Design the wheel that drives the rubber track of an underwater crawler. The track has a 72 mm pitch, and its pitch line runs 7.5 mm outside its inner face. Between the steel cores are windows 42 mm long and 26 mm wide, through a 20 mm carcass. Guide lugs stand on both sides of the windows, 26 mm apart. The idler at the other end is 260 mm across, and the track's runs should lie parallel.

The wheel bolts to a shaft flange of 108 mm diameter with a 59.7 mm pilot and six M12 threads on an 86 mm circle. A 114 mm cap lies under the screws' heads on the outside. Peak torque is 630 N m, at up to 17 rpm, in sand and mud that pack into everything. We build 120 a year.

The 260 mm idler fixes the disc's size, and the pitch line then lies at 137.5 mm radius. Its circumference is 864 mm, exactly 12 pitches, so there are 12 teeth.

The plate is 20 mm thick, which leaves 3 mm to the guide lugs on each side. The teeth rise 19 mm, just inside the 20 mm carcass, and taper from about 35 mm at the rim to 18 mm at the tip so that they enter and leave the 42 mm windows freely.

Strength isn't the issue. The peak pull of 4.6 kN at a tooth's tip gives 4,600 x 19 / 4,083 = 21 MPa at its root. Grit is, so I use wear steel of 450 HB, and laser-cut the whole outline from plate.

Six 54 mm holes let mud out. They begin at 59 mm radius, just clear of the cap, and leave a 17 mm rim. The 60 mm bore centres the wheel on the pilot.

CAD program (build123d, mm):

```python
"""Sprocket."""

import math
from build123d import *

CLEAR = {3: 3.4, 4: 4.5, 5: 5.5, 6: 6.6, 8: 9, 10: 11, 12: 13.5, 16: 17.5, 20: 22}  # ISO 273 medium
TEETH = 12
WHEEL_R = 130
SPROCKET_T, TOOTH_H, TOOTH_ROOT, TOOTH_TIP = 20, 19, 38, 18
SPROCKET_PILOT = 60
SPROCKET_PCD = 86
DOWN = (Align.CENTER, Align.CENTER, Align.MAX)


def polar(r, degrees, centre=(0, 0)):
    return centre[0] + r * math.cos(math.radians(degrees)), centre[1] + r * math.sin(math.radians(degrees))


def ring(d, count, start=0.0, z=0.0):
    """Places on a bolt circle."""
    return [Pos(*polar(d / 2, start + 360 * k / count), z) for k in range(count)]


def outline(*corners):
    """A sketch through corners (x, y) or (x, y, radius)."""
    with BuildSketch() as shape:
        with BuildLine():
            Polyline(*[c[:2] for c in corners], close=True)
        make_face()
        for x, y, radius in (c for c in corners if len(c) > 2 and c[2]):
            fillet(shape.vertices().sort_by_distance((x, y, 0))[0], radius)
    return shape.sketch


def bore(places, d, depth):
    """Plain holes down from the places, in the piece being built."""
    with Locations(*places):
        Cylinder(d / 2, depth, align=DOWN, mode=Mode.SUBTRACT)


tooth = outline((WHEEL_R - 8, -TOOTH_ROOT / 2 - 2), (WHEEL_R + TOOTH_H, -TOOTH_TIP / 2, 6), (WHEEL_R + TOOTH_H, TOOTH_TIP / 2, 6), (WHEEL_R - 8, TOOTH_ROOT / 2 + 2))
with BuildPart() as sprocket:
    with BuildSketch() as disc:
        Circle(WHEEL_R)
        with PolarLocations(0, TEETH):
            add(tooth)
        fillet([v for v in disc.vertices() if abs(math.hypot(v.X, v.Y) - WHEEL_R) < 0.01], 1.5)
        Circle(SPROCKET_PILOT / 2, mode=Mode.SUBTRACT)
        with PolarLocations(86, 6):
            Circle(27, mode=Mode.SUBTRACT)  # lets the mud out
    extrude(amount=SPROCKET_T)
    bore(ring(SPROCKET_PCD, 6, 30, SPROCKET_T), CLEAR[12], SPROCKET_T)

result = sprocket.part
```
